Ten gears a year turn the hollow spindle of a welding positioner at one third of the speed of an 18-tooth pinion, module 2.5, 20 degrees, 90 mm away. The gear sits on a 40 mm shaft with a square-ended key 12 mm wide and 28 mm long that stands 3 mm proud. Heights count from the taper bearing's inner ring on which it rests: a seal lip for a 55 mm shaft runs between 1 and 9 mm, a fixed flange 118 mm across ends at 9 mm, the pinion's teeth span 11 to 31 mm, and a lock nut presses down at 30 mm to set the bearings. Torque is 110 N m rated and 220 N m at peak, both ways, with little play.

One third of the speed asks for 54 teeth, which gives a 135 mm pitch circle and 140 mm over the tips. The teeth are 18 mm wide, from 12 to 30 mm, so they clear the fixed flange by 3 mm and the pinion overlaps them by 1 mm on each side. At peak torque the tooth force is 220 / 0.0675 = 3.3 kN, about 180 MPa at the root.

Below the teeth a 55 mm hub does three jobs. It carries the seal lip, passes the nut's force to the bearing ring, and gives the key its length. The key bears on 3 x 28 mm, so the rated torque presses it with 65 MPa.

I use 16MnCr5: turned, broached, hobbed and case-hardened. Bore and seal track are ground afterwards, because hardening moves them. Each tooth is thinned by 0.03 mm to leave running play.

CAD program (CadQuery, mm):

```python
"""Spindle gear."""

import math
import cadquery as cq

LEAD_IN = 0.8  # chamfer on turned edges and bore mouths
KEY = {18: (6, 6, 3.5), 20: (6, 6, 3.5), 25: (8, 7, 4), 35: (10, 8, 5), 40: (12, 8, 5)}  # DIN 6885 by shaft: width, height, depth in the shaft
SEAL_D = 55
MODULE = 2.5
GEAR_TEETH = 54
BACKLASH = 0.03
GEAR_HUB_L = 12
GEAR_FACE = 18
SPINDLE_D = 40


def keyway_reach(d):
    _, height, depth = KEY[d]
    return d / 2 + height - depth + 0.3


def keyway(d, z0, z1):
    return cq.Workplane("XY", origin=(0, 0, z0)).box(keyway_reach(d), KEY[d][0], z1 - z0, centered=(False, True, False))


def gear_outline(teeth, z):
    """Involute teeth of 20 degrees, one of them on +x."""
    pitch, pressure = MODULE * teeth / 2, math.radians(20)
    base, tip, root = pitch * math.cos(pressure), pitch + MODULE, pitch - 1.25 * MODULE

    def flank(r, tooth, side):
        roll = math.acos(min(base / r, 1))
        half = (math.pi * MODULE / 2 - BACKLASH) / (2 * pitch) + math.tan(pressure) - pressure - math.tan(roll) + roll
        angle = 2 * math.pi * tooth / teeth + side * half
        return r * math.cos(angle), r * math.sin(angle)

    radii = [root + (tip - root) * f for f in (0, 0.1, 0.3, 0.6, 1)]
    outline = cq.Workplane("XY", origin=(0, 0, z)).moveTo(*flank(root, 0, -1))
    for k in range(teeth):
        outline = (
            outline
            .spline([flank(r, k, -1) for r in radii[1:]], includeCurrent=True)
            .threePointArc(flank(tip, k, 0), flank(tip, k, 1))
            .spline([flank(r, k, 1) for r in radii[-2::-1]], includeCurrent=True)
            .threePointArc(flank(root, k + 0.5, 0), flank(root, k + 1, -1))
        )
    return outline.close()


hub = cq.Workplane("XY").circle(SEAL_D / 2).extrude(GEAR_HUB_L + 2)

gear = (
    gear_outline(GEAR_TEETH, GEAR_HUB_L)
    .extrude(GEAR_FACE)
    .union(hub)
    .faces("<Z").workplane().hole(SPINDLE_D)
    .faces("<Z").chamfer(LEAD_IN)
    .cut(keyway(SPINDLE_D, 0, GEAR_HUB_L + GEAR_FACE))
)

result = gear
```
